Two knobs clamp a canvas holder to an easel's wooden guides. Their threaded studs would dig into the wood, so this part goes between.

- It lies in a pocket in the holder's back, 125 mm long, 21 mm wide and 3 mm deep, with corners of 4 mm radius.
- The studs are M6, 38.5 mm either side of the pocket's middle, and push with 1,250 N each.
- The guides' faces, 36 mm wide and centred on the studs, are 0.5 mm away. The holder slides along them, across the pocket's length.
- Blocks cover the pocket's ends, with inner edges 114 mm apart. Under them there is 1.2 mm of extra depth. The part must stay behind both blocks even when it shifts endways.
- Varnished wood must not be scratched, and the studio may be damp.
- 6,000 a year.

Pressed straight onto beech, a 6 mm stud would bear with 1,250 / 28 = 44 MPa and leave a dent. A steel plate, flat between its rounded edges, spreads that over 36 × 17 mm, or about 2 MPa.

It is 3 mm thick, which fills the pocket's depth. On either side of a stud, 18 mm of plate bends under the spread load: 5,600 N mm over a 28 mm³ section is about 200 MPa, so S355 steel springs back.

The length is 120 mm, which tucks 3 mm under each block. The plate's square corners meet the pocket's round ones after a shift of 0.4 mm, and the far end is then still held by 2.6 mm. At 20 mm wide it has 0.2 mm free on each side before the same corners meet.

The stock is round-edged flat bar, sawn to length, tumbled and zinc plated. Its round long edges lead as the holder slides, so they don't scrape the varnish.

The model, in CadQuery:

```python
"""Long pressure plate."""

import cadquery as cq

PLAY = 0.5
MAST_W = 40
GUIDE_W = 36
GUIDE_X = (MAST_W + GUIDE_W) / 2 + PLAY
PAD_W, PAD_T, PAD_R = 20, 3, 1.4  # pressure plates of round-edged flat bar
PAD_TUCK = 3


def pair(pitch):
    return (-pitch / 2, pitch / 2)


def holder_places(top):
    """x of the studs, and x of the right block's inner edge. With top, those of another holder, which has one stud."""
    return ((0,), MAST_W / 2 + PLAY) if top else (pair(2 * GUIDE_X), GUIDE_X + GUIDE_W / 2 + PLAY)


def pad_length(top):
    """The plate reaches under the block at each end."""
    return 2 * (holder_places(top)[1] + PAD_TUCK)


top = False

pad = (
    cq.Workplane("XY")
    .box(pad_length(top), PAD_W, PAD_T, centered=(True, True, False))
    .edges("|X")
    .fillet(PAD_R)
)

result = pad
```
